- The seat by which a lifting screw raises a robot's lift frame.
- Datum: the screw's axis, on the seat's upper face.
- The screw's foot is 98 across and 16 thick, with four M10 x 30 screws on a 75 circle, put in from above.
- Below stand two upright plates, 8 thick, with inner faces 40 either side of the axis and top edges 250 long. The part is welded to them.
- Nuts underneath would lie deep between the uprights, where they are hard to hold.
- Load: 20 kN, up or down, when the jack stalls.
- The screw must stand true after welding.
- Outdoor use; 30 a year.

Nuts would be hard to hold below, so the seat itself has the threads. A 30 mm screw through the 16 mm foot leaves 14 mm, so the plate is 15 mm thick.

That thickness also carries the load. At stall 10 kN pulls on each pair of screws, 17.5 mm inside the upright plate's middle, which gives 175 Nm. Across the foot's width, less two threads, the section modulus is 78 × 15² / 6 = 2,925 mm³ and the stress 60 MPa in S355.

The plate is 250 mm long like the edges below it, and 104 mm wide. That leaves a 4 mm ledge outside each upright for the weld. The blank is laser-cut with 5 mm corners. The four M10 holes are spotted through the screw's own foot, which sets the screw's place but not its uprightness. That comes from the upper face, which welding warps: 0.2 mm across the 98 mm foot would lean the screw 2 mm in each metre. So the blank is cut from 16 mm plate, and its upper face is milled down to 15 mm after welding, square to the lift frame's travel, before the holes are spotted. The same lean is 0.5 mm over the plate's 250 mm, so 1 mm is enough to mill. The model below is the finished seat.

CAD program (OpenSCAD, mm):

```openscad
// Saddle top. Its lower face lies on z = 0, so the brief's datum is at z = 15.

$fn = 96;

eps = 0.01;

screw_circle = 75;
screw_bolt = 10;
arm_tube_width = 80;
saddle_top = 250;
saddle_t = 8;
saddle_top_t = 15;  // milled after welding, from a blank of 16
corner_r = 5;

// A rectangular plate on z = 0.
module flat(length, width, thickness, radius) {
    linear_extrude(thickness)
        offset(r = radius)
            square([length - 2 * radius, width - 2 * radius], center = true);
}

difference() {
    flat(saddle_top, arm_tube_width + 3 * saddle_t, saddle_top_t, corner_r);

    // spotted through the hanging screw's foot after the upper face is milled, which sets the screw's place
    for (a = [45 : 90 : 315])
        rotate([0, 0, a])
            translate([screw_circle / 2, 0, -eps])
                cylinder(d = screw_bolt, h = saddle_top_t + 2 * eps);
}
```
